- Floor, front and roof of a fire barrier round two battery modules, behind an aircraft's seats.
- Datum: the front plane, midway between the modules; x aft, z up from the supports.
- Modules: 265 long, 195 wide, 385 high, 38 kg each, centred at y = ±100. They slide in from aft.
- Connector noses, 100 × 30, come through the front at z = 40. Their bodies, 140 × 70 and 60 deep, lie against its cabin side and are of glass-filled PPS.
- Each module is held by two M8 screws at x = 282, 80 to each side of its middle.
- Supports: a beam up to x = 26, and a sill from 201 to 296.
- A bulkhead leaning aft by 12.5° surrounds the open end. Its outer face is at x = 352 at the roof.
- Separate upright walls close the sides.
- A failed module vents burning gas. Cabin ahead and above.
- Four a year.

Burning cells can melt aluminium, so I use stainless 304. It carries little: the stiff modules bridge from beam to sill. The sheet can therefore be 0.6 mm thick, and the case weighs about 2 kg.

One strip, 402 wide and folded twice, makes floor, front and roof. That leaves no seam toward the cabin along those edges. The inside is 387.8 high, which gives the module 2.8 mm to slide.

The floor stops at x = 296, level with the sill's end. The roof runs on to 352 because the bulkhead leans aft, so hot gas leaves outside it.

Two windows of 104 × 34 let the connector noses through with 2 mm all round, and the connectors' bodies cover them. That alone doesn't stop fire: PPS melts at about 280 °C, far below burning gas, and each window then opens toward the cabin. So I ask the connectors' designer for a cover of 0.6 mm stainless 304 over each one. Inside it is 180 wide, 65 deep and reaches from z = -45 to 115, which takes in the body, its plugs and its earth post. Each connector has its own, so that fire can't pass from one module to the other through a shared cover.

The cover's rim is 9 wide, but only 5 over the middle 20 mm of its lower edge, because an earth stud, 16 across, stands in the beam there at z = -60. Four M3 studs on the case's front hold it, and below them two M3 screws in the beam. The studs are stainless and are welded on by capacitor discharge after folding, which leaves the inside flat for the module. The beam is aluminium, and its top reaches 14 mm ahead of the case, under the connector. So a strip of the same steel, folded once, covers that top and goes down between the beam and the connector's foot; this sets the connector 0.6 mm forward. The leads leave by slots cut in from the rim, and fire-stop sealant fills the slots and joints. A cover with its strip weighs about 0.4 kg. The model below has the studs but not the covers, which are still to be made. No module may go in before they are on and sealed.
 Four 10 mm holes pass the module screws. All openings are cut by laser in the flat, and folding needs no special tool.

The model, in CadQuery:

```python
"""Pack case. Floor, front and roof of the firewall round two modules; its studs take the steel covers that must close its windows."""

from math import cos, radians, tan
import cadquery as cq

SIDES = (-1, 1)


def slope(angle):
    return tan(radians(angle))


PANEL = 12
NOTCH_Z = 690
BACK_X, BACK_LEAN = 1690, 12.5  # the rear bulkhead leans aft from this x, at the height NOTCH_Z
CHORD_Z = 600
CHORD = 100
CHORD_TOP = CHORD_Z + CHORD / 2


def on_back(z, off):
    """A point so far aft of the rear bulkhead's seat."""
    return BACK_X + (z - NOTCH_Z) * slope(BACK_LEAN) + off / cos(radians(BACK_LEAN)), z


MODULE = (265, 195, 385)
MODULE_PITCH = 200
MODULE_PLAY = 3
TOE_HOLE = 10
TOE_SCREWS = [(MODULE[0] + 14, side * 80) for side in SIDES]
RACK_BEAM = 120
RACK_TOP = CHORD_TOP + RACK_BEAM
SILL_SPAN = (1655, 1750)
CASE_X = 1454
CASE_SHEET = 0.6
CASE_WIDTH, CASE_HEIGHT = 2 * MODULE_PITCH + 2, MODULE[2] + 4
CELLS = [side * MODULE_PITCH / 2 for side in SIDES]
CASE_SCREWS = [(MODULE_PLAY + x, cell + y) for cell in CELLS for x, y in TOE_SCREWS]
DOCK_Z = 40
DOCK_NOSE = (20, 100, 30)
DOCK_WINDOW = (DOCK_NOSE[1] + 4, DOCK_NOSE[2] + 4)
COVER_STUD = (3, 8)  # M3 and its length; welded on, they hold a steel cover over each connector
COVER_STUDS = [(-95, 15), (95, 15), (-60, 120), (60, 120)]  # y from the connector's middle, z

CASE_FLOOR = SILL_SPAN[1] - CASE_X
CASE_ROOF = on_back(RACK_TOP + CASE_HEIGHT, PANEL)[0] - CASE_X
CASE_OUTLINE = [(CASE_FLOOR, 0), (0, 0), (0, CASE_HEIGHT), (CASE_ROOF, CASE_HEIGHT),
                (CASE_ROOF, CASE_HEIGHT - CASE_SHEET), (CASE_SHEET, CASE_HEIGHT - CASE_SHEET),
                (CASE_SHEET, CASE_SHEET), (CASE_FLOOR, CASE_SHEET)]

# bent with an inside radius of one thickness
blank = (
    cq.Workplane("XZ")
    .polyline(CASE_OUTLINE).close()
    .extrude(CASE_WIDTH / 2, both=True)
    .edges("|Y").filter(lambda e: abs(e.Center().x - CASE_SHEET) < 0.01)
    .fillet(CASE_SHEET)
    .edges("|Y").edges("<X")
    .fillet(2 * CASE_SHEET)
)

windows = (
    cq.Workplane("YZ")
    .pushPoints([(cell, DOCK_Z) for cell in CELLS])
    .rect(*DOCK_WINDOW)
    .extrude(CASE_SHEET)
    .edges("|X").fillet(4)
)
studs = (
    cq.Workplane("YZ")
    .pushPoints([(cell + y, z) for cell in CELLS for y, z in COVER_STUDS])
    .circle(COVER_STUD[0] / 2)
    .extrude(-COVER_STUD[1])
)
toe_holes = (
    cq.Workplane("XY")
    .pushPoints(CASE_SCREWS)
    .circle(TOE_HOLE / 2)
    .extrude(CASE_SHEET)
)

result = blank.cut(windows).union(studs).cut(toe_holes)
```
